A table speaker has a volume roller lying across one corner of its rear housing. Two identical blocks, side by side, line the 36 mm of pocket between the housing's side wall and the pocket's end wall. They keep spills and fingers away from the electronics.

Measured from the roller's axis, with rearward and up as positive:
- the roller is 44 mm across and needs 0.5 mm clear; the hole in the side wall has a radius of 23 mm;
- the housing's front plane is at -30.5;
- the bulkhead's rear face is at -18.5, and the bulkhead reaches up to -28;
- the back panel's 5 mm foam tape bears on the plane at +23.5, between heights -22 and -17;
- the housing's top skin is at +8, and a batten lies below -57.

A 100 N push on the roller tries to pull the end wall off the inner block. Spills must run out through the side wall. Make 4,000 a year.

Two blocks in 36 mm means 18 mm each, a stock MDF sheet. The profile is the same right through, so the router cuts it in one setting with no undercut. Paint keeps damp out of the cut edges.

The pocket has the side wall's radius of 23 mm. That clears the roller by 1 mm and leaves no step to hold liquid, so a spill runs out at the open end.

In front, the block fills the space up to the housing's front plane and steps back over the bulkhead at height -25, 3 mm clear of it. The inside corner there has a 3 mm radius for the cutter. Below the step, a leg reaches down to -55 and bears on 27 mm of the bulkhead.

At the rear the block stops at height -12, 5 mm above the tape, so the tape bears over its full width. The wood is still 3.9 mm thick there. The broad flat side takes the end wall's glue.

The part in FreeCAD (millimetres):

```python
"""Roller block. Two of these line the roller's pocket, which drains at its open end; the origin is on the roller's axis."""

import FreeCAD as App
import Part
from FreeCAD import Vector

DEPTH = 256
HEIGHT = 224
FOOT_H = 5
TOP_Z = FOOT_H + HEIGHT
RIM = 6  # the mitred outer half of a wall
WALL, THICK, THIN = 12, 18, 6  # sheet thicknesses
SLEEVE_D, SHADOW_GAP = 190, 5
HOUSING_Y = SLEEVE_D + SHADOW_GAP
HOUSING_D = DEPTH - HOUSING_Y
BAY_Y = HOUSING_Y + WALL
GASKET_GAP = 1
ROLLER_Z = 215
POCKET_R = 23
ROLLER_Y = HOUSING_Y + HOUSING_D / 2
BLOCK_Z, BLOCK_STEP_Z, BLOCK_BACK_Z = 160, 190, 203
CORNER_R = 3  # inside corners left by the router
BACK_REBATE = THIN + GASKET_GAP

front, step, back = HOUSING_Y - ROLLER_Y, BAY_Y - ROLLER_Y, DEPTH - BACK_REBATE - ROLLER_Y
top, ledge, shelf, foot = (z - ROLLER_Z for z in (TOP_Z - RIM, BLOCK_STEP_Z, BLOCK_BACK_Z, BLOCK_Z))
outline = [(front, top), (front, ledge), (step, ledge), (step, foot), (back, foot), (back, shelf), (0, shelf), (0, top)]
points = [Vector(x, y, 0) for x, y in outline]
block = Part.Face(Part.makePolygon(points + points[:1])).extrude(Vector(0, 0, THICK))
corner = Vector(step, ledge, THICK / 2)
inside_edge = min(block.Edges, key=lambda e: e.CenterOfMass.distanceToPoint(corner))
block = block.makeFillet(CORNER_R, [inside_edge])
block = block.cut(Part.makeCylinder(POCKET_R, THICK))

result = block
Part.show(result)
```
